- This is the base on which a gym machine's weight tower stands on the floor.
- Two uprights, each 101.6 mm front to back and 50.8 mm wide, stand on it with their centres 218.6 mm either side of the middle (the datum).
- The rest of the machine bolts to its rear with two M14 bolts, 85 mm either side of the middle and 25.4 mm above the floor. They screw into round steel inserts, 22.2 mm across, that run from front to back.
- The tower is 1,880 mm high and weighs about 125 kg with its stack. Before the machine is bolted on, it must stand against a sideways push of 200 N at the top.
- Gym floor, wet-mopped. A 3.04 mm steel cap, a part of its own, is welded over each end of the base and keeps the water out.
- Yearly need: 100.

The sideways push sets the length. It tips the tower with 200 × 1.88 = 376 Nm. A foot that ended at the uprights' outer faces, 244 mm from the middle, would hold 1,226 × 0.244 = 299 Nm, and the tower would fall. At 794 mm long it holds 1,226 × 0.397 = 487 Nm.

The length does nothing against a push from the front or rear. That way the tower stands on the tube's flat underside, 92.6 mm deep between the rounded corners, which holds only 1,226 × 0.0463 = 57 Nm: about 30 N at the top tips it. Until the machine is bolted on, the tower must be held near its top against falling either way, by props or a hoist's sling.

The section is 101.6 × 50.8 × 3.175 mm mild steel tube, laid flat. Its top is as deep as the uprights, so they can be welded all round, and the bolts' height falls at mid-section.

Two 22.5 mm holes go through both side walls for the inserts, which are welded in and keep the bolts from pulling on one thin wall. The tube is sawn square, drilled in a jig, and powder coated after welding.

CAD program (CadQuery, mm):

```python
"""Tower foot. x runs along it from one end, so the middle is at x = 397; z = 0 is at mid-height, 25.4 above the floor."""

import cadquery as cq

WIDE, THIN, WALL, CORNER = 101.6, 50.8, 3.175, 4.5  # frame tube
SIDES = (-1, 1)
FLANGE_BOLT_Y = 85
SPACER_HOLE = 22.5
FOOT_HALF = 397

tube = (
    cq.Workplane("YZ")
    .rect(WIDE, THIN)
    .extrude(2 * FOOT_HALF)
    .edges("|X")
    .fillet(CORNER)
)
bore = (
    cq.Workplane("YZ")
    .rect(WIDE - 2 * WALL, THIN - 2 * WALL)
    .extrude(2 * FOOT_HALF)
    .edges("|X")
    .fillet(CORNER - WALL)
)
holes = (
    cq.Workplane("XZ")
    .pushPoints([(FOOT_HALF + s * FLANGE_BOLT_Y, 0) for s in SIDES])
    .circle(SPACER_HOLE / 2)
    .extrude(WIDE, both=True)
)

result = tube.cut(bore).cut(holes)
```
